The hub ties a holding brake's armature to the motor shaft through a flat spring. z = 0 is the spring's rear face, z rearward.

- Spring: 53 across, six holes on radius 23. Three M3 screws from the front fix it to the hub; the three between them fix it to the armature, with heads 5.6 across and 2.4 high on the hub's side that move 0.3 along the shaft.
- Shaft: 16, with a 5 x 5 x 14 key from z = -15.9 to -1.9 that stands 10 from the axis.
- A shim at z = -16.6 is the front stop. An M15 lock nut, 25 across and 5 thick, clamps the hub against it. The next part on the shaft starts at z = 8.1.
- In front, the hub passes a magnetised steel pole with a 26 bore and the armature with 25.2.

It holds 4.4 Nm. Keep within 70 across. 3,000 a year.

A steel hub would draw flux out of the pole that surrounds it, only half a millimetre away, and weaken the brake. So it is aluminium 6061-T6, turned from bar, with a broached keyway.

A boss, 25 across and 16.6 long, reaches forward to the shim and carries the whole key. 4.4 Nm at radius 8 is 550 N; on 9 mm of straight key, 2 high, that makes 31 MPa, which the aluminium takes.

The flange is 60 across and 5 thick, with three M3 holes for the spring. Between them are three 7 mm holes, in which the armature's screw heads move freely. The nut sits in a recess 34 across and 2.5 deep. Without it the nut would end at z = 10 and hit the next part at 8.1; now it ends at 7.5. At its mouth the recess stops 2 short of the screw-head holes.

The part in build123d (millimetres):

```python
"""Brake hub."""

from build123d import *

LEAD = 0.5  # lead-in chamfer
FLANGE_T = 10
SHIELD_WEB = 4
HOUSING_L = 160
REAR_AT = FLANGE_T + HOUSING_L
REAR_BEARING, REAR_BEARING_AT = (17, 40, 12, 24.4), 157  # 6203
SHIM_T = 0.3
BRAKE_AT = REAR_AT + SHIELD_WEB
BRAKE_L = 23
REAR_BEARING_TO = REAR_BEARING_AT + REAR_BEARING[2]
ARMATURE_AT, ARMATURE_T, BRAKE_GAP = BRAKE_AT + BRAKE_L, 4, 0.3
SPRING_R = 23
SPRING_T = 0.61
HEAD_ROOM_D = 7
SPRING_AT = ARMATURE_AT + ARMATURE_T + BRAKE_GAP
SPACER_L = 16
SHIM_AT = REAR_BEARING_TO + SPACER_L
HUB_AT, HUB_T, HUB_BOSS_D, NUT_RECESS_D, NUT_RECESS = SPRING_AT + SPRING_T, 5, 25, 34, 2.5
HUB_BOSS_L = HUB_AT - SHIM_AT - SHIM_T
KEY_W = 5
HUB_SEAT_D = 16


def section(points, plane=Plane.XZ):
    with BuildSketch(plane) as sketch:
        with BuildLine():
            Polyline(*[p[:2] for p in points], close=True)
        make_face()
        for p in points:
            if len(p) > 2:
                fillet(sketch.vertices().sort_by_distance((p[0], p[1], 0))[0], p[2])
    return sketch.sketch


def bored(d, mouth, floor, inner):
    """Contour of a seat, from its lead-in to its shoulder."""
    way = 1 if floor > mouth else -1
    return [(d / 2 + LEAD, mouth), (d / 2, mouth + way * LEAD), (d / 2, floor), (inner / 2, floor)]


HUB_D, HUB_KEYWAY_TO = 60, 10.3
NUT_SEAT = HUB_T - NUT_RECESS
HUB_RECESS = bored(NUT_RECESS_D, HUB_T, NUT_SEAT, HUB_SEAT_D)
HUB_OUTSIDE = [(HUB_BOSS_D / 2 - LEAD, -HUB_BOSS_L), (HUB_BOSS_D / 2, LEAD - HUB_BOSS_L), (HUB_BOSS_D / 2, 0), (HUB_D / 2 - LEAD, 0), (HUB_D / 2, LEAD), (HUB_D / 2, HUB_T)]

with BuildPart() as hub:
    revolve(section([*HUB_OUTSIDE, *HUB_RECESS[:-1], *bored(HUB_SEAT_D, -HUB_BOSS_L, NUT_SEAT, 0)[-2::-1]]), Axis.Z)
    Box(KEY_W, HUB_KEYWAY_TO, 4 * HUB_BOSS_L, align=(Align.CENTER, Align.MIN, Align.CENTER), rotation=(0, 0, -90), mode=Mode.SUBTRACT)
    with PolarLocations(SPRING_R, 3):
        Hole(HEAD_ROOM_D / 2)
    with PolarLocations(SPRING_R, 3, 60):
        Hole(1.5)

result = hub.part
```
